- Front half of a servo drive's electronics box; carries connectors and hangs the box on the motor. 300 a year, IP65.
- Datum: shaft axis on the outer face; x right, y up, seen from the shaft.
- Motor adapter: spigot 57.95 x 2.5; flat face for an O-ring 77 x 1.5; four M4 on a 68 circle at 45°; lead slot 20 wide, up to y 37.
- M16 x 1.5 connectors at (31, 96) and (±31, 71), and a blanking plug at (-31, 96); threads 7 long.
- Signal socket, M18 barrel, at (0, 96), for a 5 mm panel.
- Light guides, 3 mm, at (-19.5, 105), (-14.5, 105), (-19.5, 83).
- Earth screws M4 x 8: outside at (0, 71), inside at (12, 71).
- Painted black, but bare where the adapter and the earth screws seat: the motor is earthed through this part.
- Cover, 20 behind the face: 92 x 166, centred at y 37; M4 x 16 at (±39, 115) and (±39, -41); tongue 1.5 high on a 2 mm foam gasket.
- Carries about 1.5 kg.

Nearly every feature is a hole or a seat square to one face, so the part is milled from 6061-T6 flat bar: first the hollow side, then the face. It needs no tool of its own.

The floor is 5 mm thick, as the signal socket asks, and gives the M16 x 1.5 connectors over three turns of thread. The walls are 4.5 mm. They swing inward round the four cover screws, which lie outside the gasket and need no seals.

The rim is cut 2.9 mm deep inside a 1.3 mm land. The cover's tongue fills 1.5 mm, and the 2 mm foam is left with 1.4 mm. Metal meets metal at the land, so the squeeze cannot be overdone.

A groove 1.15 mm deep takes the O-ring against the adapter. The floor is too thin for blind earth threads. A boss 4 mm high outside and an island 6 mm high inside make room for them, side by side at y 71.

CAD program (FreeCAD, mm):

```python
"""Box front."""

import math
import FreeCAD as App
import Part
from FreeCAD import Vector

AXIS_HEIGHT = 46
CORE = {2: 1.6, 3: 2.5, 4: 3.3, 16: 14.5}
CLEARANCE = {2: 2.4, 3: 3.4, 4: 4.5}
RUN_OUT = {2: 1, 3: 1, 4: 1.5}
SEAM = 0.4  # edge break where two housings meet
BOX_AT = 183
COVER_AT = 203
BORE_D = 80
O_RING_D = 77
O_GROOVE_D = 77.7
O_GROOVE_W = 2
O_GROOVE_H = (BORE_D - O_GROOVE_D) / 2
LEAD_Y, LEAD_SLOT_W, LEAD_SLOT_H, LEAD_SLOT_R = 32.5, 20, 9, 3.5  # slot for the motor leads, wide enough for their connector
GASKET_ROOM = 1.4
BOX_W, BOX_H, BOX_CHAMFER, BOX_R = 92, 166, 1.5, 2
BOX_Y = BOX_H / 2 - AXIS_HEIGHT
BOX_DEPTH = COVER_AT - BOX_AT
BOX_FACE_T, BOX_WALL, BOX_INNER_R = 5, 4.5, 3.5
LAND = 1.3
TONGUE_H = 1.5
BOX_BORE_D = 58
BOX_SCREW_CIRCLE = 68
COVER_SCREWS, COVER_THREAD = (BOX_W - 14, BOX_H - 10), 10
PORT_X, UPPER_Y, LOWER_Y = 31, 96, 71
POWER_PORT, SIGNAL_PORT, SPARE_PORT = (PORT_X, UPPER_Y), (0, UPPER_Y), (-PORT_X, UPPER_Y)
BUS_IN_PORT, BUS_OUT_PORT = (-PORT_X, LOWER_Y), (PORT_X, LOWER_Y)
PORT_THREAD, SIGNAL_HOLE = 16, 18.25  # ports M16 x 1.5; the socket's barrel is M18 x 0.75
LAMPS, LAMP_HOLE = [(-19.5, 105), (-14.5, 105), (-19.5, 83)], 3
EARTH, EARTH_BOSS_D, EARTH_BOSS_H, EARTH_THREAD = (0, LOWER_Y), 11, 4, 8
INNER_EARTH, INNER_EARTH_H, INNER_EARTH_THREAD = (12, LOWER_Y), 6, 7
NOTCH_R = 5
UP, DOWN = Vector(0, 0, 1), Vector(0, 0, -1)


def polar(radius, angle):
    return radius * math.cos(math.radians(angle)), radius * math.sin(math.radians(angle))


def circle_of(diameter, count, start):
    return [polar(diameter / 2, start + 360 * k / count) for k in range(count)]


def corners_of(size, centre=(0, 0)):
    return [(centre[0] + i * size[0] / 2, centre[1] + j * size[1] / 2) for i, j in ((1, 1), (-1, 1), (-1, -1), (1, -1))]


BOX_SCREWS = circle_of(BOX_SCREW_CIRCLE, 4, 45)
CORNER_SCREWS = corners_of(COVER_SCREWS, (0, BOX_Y))


def tapped_hole(shape, size, depth, place, direction):
    """Blind thread at the given place, with its tap drill running on."""
    shape = shape.cut(Part.makeCylinder(size / 2, depth, place, direction))
    return shape.cut(Part.makeCylinder(CORE[size] / 2, depth + RUN_OUT[size], place, direction))


def rounded_box(width, height, depth, radius, corner):
    """A box with its upright edges rounded."""
    box = Part.makeBox(width, height, depth, corner)
    return box.makeFillet(radius, [e for e in box.Edges if e.BoundBox.ZLength > depth / 2])


def lead_opening(shape, bore):
    """A bore with the notch for the motor leads."""
    shape = shape.cut(Part.makeCylinder(bore / 2, BOX_FACE_T, Vector(0, 0, -BOX_FACE_T)))
    return shape.cut(rounded_box(LEAD_SLOT_W, LEAD_Y + LEAD_SLOT_H / 2, BOX_FACE_T, LEAD_SLOT_R,
                                 Vector(-LEAD_SLOT_W / 2, 0, -BOX_FACE_T)))


def around(centre, radius, direction):
    return centre + direction * (radius / direction.Length)


def box_outline(inset, z):
    """The line that runs so far inside the box's wall, and inside its corner screws."""
    radius = BOX_INNER_R + BOX_WALL - inset
    reach = NOTCH_R + inset + radius
    half_w, half_h = BOX_W / 2 - inset - radius, BOX_H / 2 - inset - radius
    # one corner, seen from the middle of the box: rounding, notch round the screw, rounding
    screw = Vector(COVER_SCREWS[0] / 2, COVER_SCREWS[1] / 2, 0)
    side = Vector(half_w, screw.y - math.sqrt(reach**2 - (screw.x - half_w)**2), 0)
    end = Vector(screw.x - math.sqrt(reach**2 - (screw.y - half_h)**2), half_h, 0)
    x, y = Vector(1, 0, 0), Vector(0, 1, 0)
    u, v = (screw - side) * (1 / reach), (screw - end) * (1 / reach)
    points = [
        around(side, radius, x),
        around(side, radius, x + u),
        around(side, radius, u),
        around(screw, radius - reach, u + v),
        around(end, radius, v),
        around(end, radius, v + y),
        around(end, radius, y),
    ]
    corners = []
    for i, j in ((1, 1), (-1, 1), (-1, -1), (1, -1)):
        corner = [Vector(i * p.x, BOX_Y + j * p.y, z) for p in points]
        if i * j < 0:
            corner.reverse()
        corners.append(corner)
    edges = []
    for k, corner in enumerate(corners):
        edges.append(Part.LineSegment(corners[k - 1][-1], corner[0]).toShape())
        for n in (0, 2, 4):
            edges.append(Part.Arc(corner[n], corner[n + 1], corner[n + 2]).toShape())
    return Part.Face(Part.Wire(edges))


REBATE = TONGUE_H + GASKET_ROOM
THREADED_PORTS = [POWER_PORT, SPARE_PORT, BUS_IN_PORT, BUS_OUT_PORT]


def earth_island(z):
    r = EARTH_BOSS_D / 2
    left, right = EARTH[0], INNER_EARTH[0]
    a, b = Vector(left, LOWER_Y - r, z), Vector(right, LOWER_Y - r, z)
    c, d = Vector(right, LOWER_Y + r, z), Vector(left, LOWER_Y + r, z)
    return Part.Face(Part.Wire([
        Part.LineSegment(a, b).toShape(),
        Part.Arc(b, Vector(right + r, LOWER_Y, z), c).toShape(),
        Part.LineSegment(c, d).toShape(),
        Part.Arc(d, Vector(left - r, LOWER_Y, z), a).toShape(),
    ]))


front = rounded_box(BOX_W, BOX_H, BOX_DEPTH, BOX_R, Vector(-BOX_W / 2, BOX_Y - BOX_H / 2, -BOX_DEPTH))
front = front.makeChamfer(BOX_CHAMFER, [e for e in front.Edges if abs(e.CenterOfMass.z) < 1e-4])
front = front.makeChamfer(SEAM, [e for e in front.Edges if abs(e.CenterOfMass.z + BOX_DEPTH) < 1e-4])
front = front.cut(box_outline(BOX_WALL, -BOX_DEPTH).extrude(UP * (BOX_DEPTH - BOX_FACE_T)))
front = front.cut(box_outline(LAND, -BOX_DEPTH).extrude(UP * REBATE))
front = front.fuse(earth_island(-BOX_FACE_T - INNER_EARTH_H).extrude(UP * INNER_EARTH_H))
front = front.fuse(Part.makeCylinder(EARTH_BOSS_D / 2, EARTH_BOSS_H, Vector(*EARTH, 0))).removeSplitter()

# groove for the O-ring against the adapter
groove_at = Vector(0, 0, -O_GROOVE_H)
groove = Part.makeCylinder(O_RING_D / 2 + O_GROOVE_W, O_GROOVE_H, groove_at)
groove = groove.cut(Part.makeCylinder(O_RING_D / 2, O_GROOVE_H, groove_at))
front = front.cut(groove)
front = lead_opening(front, BOX_BORE_D)

for places, size in ((BOX_SCREWS, CLEARANCE[4]), (LAMPS, LAMP_HOLE), ([SIGNAL_PORT], SIGNAL_HOLE), (THREADED_PORTS, PORT_THREAD)):
    for x, y in places:
        front = front.cut(Part.makeCylinder(size / 2, BOX_FACE_T, Vector(x, y, -BOX_FACE_T)))
front = tapped_hole(front, 4, EARTH_THREAD, Vector(*EARTH, EARTH_BOSS_H), DOWN)
front = tapped_hole(front, 4, INNER_EARTH_THREAD, Vector(*INNER_EARTH, -BOX_FACE_T - INNER_EARTH_H), UP)
for x, y in CORNER_SCREWS:
    front = tapped_hole(front, 4, COVER_THREAD, Vector(x, y, -BOX_DEPTH), UP)

result = front.removeSplitter()
Part.show(result)
```
